A sprung pinch roller in a film gate has a fixed shaft with a spring pushing on it near each end. The round shaft needs a seat for the spring. Take the shaft's axis as datum.

- The shaft is 12 mm in diameter. Between the gate's flange and the roller's bearing 17 mm of it is bare.
- The gate's wall is 23.4 mm from the axis. The coil spring stands between wall and seat, in the middle of the 17 mm. It is 10 mm outside, 19 mm long when free, with a rate of 13.7 N/mm.
- It must push with about 63 N at rest, and 91 N when the roller gives way by 2 mm.
- The seat slides with the shaft along the flange, without grease, and may not wander along the shaft.
- Two a machine, 3,000 a year, indoors.

63 N at 13.7 N/mm means 4.6 mm of squeeze, so the spring is 14.4 mm long at rest. That puts its seat 9 mm from the axis: half of an 18 mm square bar. Sawn from such bar, the part has its flat face without any milling, and any of the four sides can face the spring.

Acetal slides dry wherever it touches the flange. The spring's end coil bears on roughly 38 mm², so 91 N presses with 2.4 MPa, which acetal carries easily.

The block is 16.5 mm long, which fills the bare shaft up to the bearing and leaves 0.5 mm to the flange. Its hole is drilled to 11.9 mm, 0.1 mm under the shaft. The block is pressed on and stays put without a screw.

Of the bearing, only the inner ring stands still with the shaft, and it ends 9.2 mm from the axis. The square's corners reach 12.7 mm, so a plain sawn end would rub with them on the part that turns with the roller, up to 3.5 mm beyond the ring. The bearing end is therefore turned down to a round collar 17 mm in diameter and 1 mm long, within the 16.5 mm. It touches the inner ring alone and keeps the square 1 mm off the rest. The block goes onto the shaft collar first. Its flat sides are still 15.5 mm long, and the spring stands on them from 3 to 13 mm.

The part in build123d (millimetres):

```python
"""Pinch block."""

from build123d import *

UP = (0, 0, 1)
CUT = Mode.SUBTRACT
PINCH_GAP = 17
PINCH_BLOCK = 18
PINCH_COLLAR = (17, 1)  # diameter and length; it touches the bearing's inner ring alone
IDLER_SHAFT = 12


def at(x, y, z, way=UP, x_dir=None):
    """A place whose z axis points along way."""
    return Plane((x, y, z), x_dir=x_dir, z_dir=way).location


def block(x0, x1, y0, y1, z0, z1, mode=Mode.ADD):
    with Locations(((x0 + x1) / 2, (y0 + y1) / 2, (z0 + z1) / 2)):
        Box(abs(x1 - x0), abs(y1 - y0), abs(z1 - z0), mode=mode)


def places(spots, way):
    return [s if isinstance(s, Location) else at(*(*s, 0)[:3], way) for s in spots]


def rods(spots, d, length, way=UP, mode=Mode.ADD):
    """Cylinders that start at the spots."""
    with Locations(*places(spots, way)):
        Cylinder(d / 2, length, align=(Align.CENTER, Align.CENTER, Align.MIN), mode=mode)


half, high = PINCH_BLOCK / 2, PINCH_GAP - 0.5
collar_d, collar_long = PINCH_COLLAR
with BuildPart() as seat:
    block(-half, half, -half, half, 0, high - collar_long)
    rods([(0, 0, high - collar_long)], collar_d, collar_long)
    rods([(0, 0)], IDLER_SHAFT - 0.1, high, mode=CUT)

result = seat.part
```
